A robot's sheet-metal front cover is held at its lower and upper edge by a small bracket on each of two horizontal plates, 400 brackets a year. Measured from the cover's inner face and its middle line, each plate has two M3 threads, 8 mm deep, 4.5 mm in and 8 mm to either side; the cover has an M3 clearance hole on the middle line, 6 mm from the plate. The cover is taken off for service and may be pulled with 50 N.

Two screws go into the plate and one comes in from the cover at right angles. A plain block of 6061 does this: 24 mm long, 9 mm deep and 12 mm high. Its front face lies against the cover, so the screw clamps the sheet flat.

The cover's thread is tapped through the full 9 mm of depth, which gives it plenty of turns for repeated service. It passes midway between the two clearance holes, with almost 5 mm of metal to each. It also lies at half the height, 6 mm from either face, so either face can go against either plate and the block can't be fitted the wrong way up. Milling takes two set-ups, and the cross hole is tapped in a jig.

The part in FreeCAD (millimetres):

```python
"""Cover block, as it stands on the lower plate. The origin is the middle of its lower face, 4.5 mm behind the cover's inner face; the cover is toward -Y."""

import FreeCAD as App
import Part
from FreeCAD import Vector

DOWN = (0, 0, -1)
THREAD = {2.5: (0.45, 2.05, 2.9, 5.2, 4.5, 2), 3: (0.5, 2.5, 3.4, 6.2, 5.5, 2.5), 4: (0.7, 3.3, 4.5, 7.8, 7, 3),
          5: (0.8, 4.2, 5.5, 9.5, 8.5, 4), 6: (1, 5, 6.6, 11, 10, 5), 8: (1.25, 6.8, 9, 14, 13, 6), 10: (1.25, 8.8, 11, 17.5, 16, 8)}
COVER_BLOCK = (24, 9, 12)
COVER_BLOCK_SCREWS = [(-8, 0), (8, 0)]


def seat(point, way):
    """Where a drill or a screw enters, and the way it goes in."""
    return Vector(*point), Vector(*way)


def seats(points, z, way=DOWN):
    return [seat((x, y, z), way) for x, y in points]


def drilled(shape, places, d, depth):
    return shape.cut([Part.makeCylinder(d / 2, depth, point, way) for point, way in places])


def cleared(shape, places, size, depth):
    return drilled(shape, places, THREAD[size][2], depth)


length, depth, height = COVER_BLOCK
piece = Part.makeBox(length, depth, height, Vector(-length / 2, -depth / 2, 0))
piece = cleared(piece, seats(COVER_BLOCK_SCREWS, height), 3, height)
piece = drilled(piece, [seat((0, -depth / 2, height / 2), (0, 1, 0))], 3, depth)

result = piece.removeSplitter()
Part.show(result)
```
